Inside a latching relay, two copper leaves lying back to back carry two contacts. A sliding pusher closes them, and your spring sits between pusher and leaves, so that the contacts stay pressed as they wear.

Datum: the contacts' axis along the leaves, and the leaves' back face. The leaves are 16 mm wide up to 4 mm past the axis, then 10 mm wide up to 11.5 mm. A slit 1 mm wide splits them into two fingers. The contacts' 2.5 mm shanks come through at 4.2 mm to each side of the middle. Before the axis, a hump in the leaves begins at 8.2 mm.

The pusher is 2 mm thick and acts from 8.5 to 10.5 mm past the axis. With the relay closed, its edge stands 1.37 mm off the back face at 10.5 mm.

The contacts need about 10 N together, with about 0.7 mm of spring travel behind it. Current belongs in the copper. 200,000 a year.

Force and travel must come from a tongue only a few millimetres long, so the strip has to be thin and very strong: stainless 301 in spring temper, 0.25 mm thick. It also conducts badly, which leaves the current to the copper.

The flat part starts 8 mm before the contacts' axis, just clear of the hump. Two 2.6 mm holes take the contacts' shanks, which rivet spring and leaves together. A 1 mm slit makes two fingers, so each contact is pressed by itself.

From 2.5 mm past the axis the tongues rise, at 8 degrees as fitted. They are formed 6 degrees steeper, and the pusher takes that up: about 0.8 mm at its edge, 8 mm from the bend. Two tongues of 4.5 x 0.25 mm over 8 mm give 13 N/mm, hence about 10 N. Bending stress is near 890 MPa, which is why the temper matters.

It is punched and sheared along the strip, then bent on a multi-slide, which sets the preload.

The part in FreeCAD (millimetres):

```python
"""Contact spring. The pusher closes the tips through it, with 0.7 of overtravel.

Drawn as fitted. X counts from the relay's pivot, so the contacts' axis is at X = 20.5; Y = 0 is the leaves' back face.
"""

import math
import FreeCAD as App
import Part
from FreeCAD import Vector

POLE_PITCH = 26
POLES = [POLE_PITCH * (i - 1.5) for i in range(4)]
BAR_Z = 16
RELAY_H = 12
PIVOT = (18.5, 124.5, BAR_Z + RELAY_H)
ARM = 30
TIP_HOLE = 2.6
TIPS = (-4.2, 4.2)
BLADE_W = 16
BLADE_R = 1.6
BLADE_SLIT = 1
BLADE_TONGUE = 10
PRESSER_T = 0.25
PRESSER_RISE = 8
TIP_X = POLES[3] - PIVOT[0]
BLADE_END = TIP_X + 4
TONGUE_END = ARM + 2
PRESSER_START, PRESSER_SLIT, PRESSER_KNEE = TIP_X - 8, TIP_X - 5, TIP_X + 2.5


def strip(points, thickness, radius):
    """The section of a bent strip, from the corners of its middle line and its inner radius."""
    start, knee, end = points
    u = (knee - start).normalize()
    v = (end - knee).normalize()
    nu = Vector(-u.y, u.x, 0)
    nv = Vector(-v.y, v.x, 0)
    nm = (nu + nv).normalize()
    half = thickness / 2
    middle = radius + half
    outer = radius + thickness
    centre = knee - u * (middle * math.tan(u.getAngle(v) / 2)) + nu * middle

    edges = [
        Part.LineSegment(start - nu * half, centre - nu * outer),
        Part.Arc(centre - nu * outer, centre - nm * outer, centre - nv * outer),
        Part.LineSegment(centre - nv * outer, end - nv * half),
        Part.LineSegment(end - nv * half, end + nv * half),
        Part.LineSegment(end + nv * half, centre - nv * radius),
        Part.Arc(centre - nv * radius, centre - nm * radius, centre - nu * radius),
        Part.LineSegment(centre - nu * radius, start + nu * half),
        Part.LineSegment(start + nu * half, start - nu * half),
    ]
    return Part.Face(Part.Wire([e.toShape() for e in edges]))


def fingers(leaf, start):
    """Slits a leaf into two fingers, each with a hole for its tip and a tongue for the pusher."""
    y, depth = -BLADE_W, 2 * BLADE_W
    cuts = [Part.makeCylinder(TIP_HOLE / 2, depth, Vector(TIP_X, y, z), Vector(0, 1, 0)) for z in TIPS]

    r = BLADE_SLIT / 2
    slit_end = TONGUE_END + 1
    round_end = Part.Arc(Vector(start + r, y, -r), Vector(start, y, 0), Vector(start + r, y, r)).toShape()
    sides = Part.makePolygon([
        Vector(start + r, y, r),
        Vector(slit_end, y, r),
        Vector(slit_end, y, -r),
        Vector(start + r, y, -r),
    ])
    slit = Part.Face(Part.Wire([round_end] + sides.Edges))
    cuts.append(slit.extrude(Vector(0, depth, 0)))

    for z in (-BLADE_TONGUE / 2 - BLADE_W, BLADE_TONGUE / 2):
        plate = Part.makeBox(BLADE_W, depth, BLADE_W, Vector(BLADE_END, y, z))
        corners = [e for e in plate.Edges if e.BoundBox.YLength > BLADE_W]
        cuts.append(plate.makeFillet(1, corners))

    return leaf.cut(cuts)


def presser_line():
    y, z = PRESSER_T / 2, -BLADE_W / 2
    rise = (TONGUE_END - PRESSER_KNEE) * math.tan(math.radians(PRESSER_RISE))
    return [Vector(PRESSER_START, y, z), Vector(PRESSER_KNEE, y, z), Vector(TONGUE_END, y + rise, z)]


spring = strip(presser_line(), PRESSER_T, BLADE_R).extrude(Vector(0, 0, BLADE_W))
spring = fingers(spring, PRESSER_SLIT)

result = spring
Part.show(result)
```
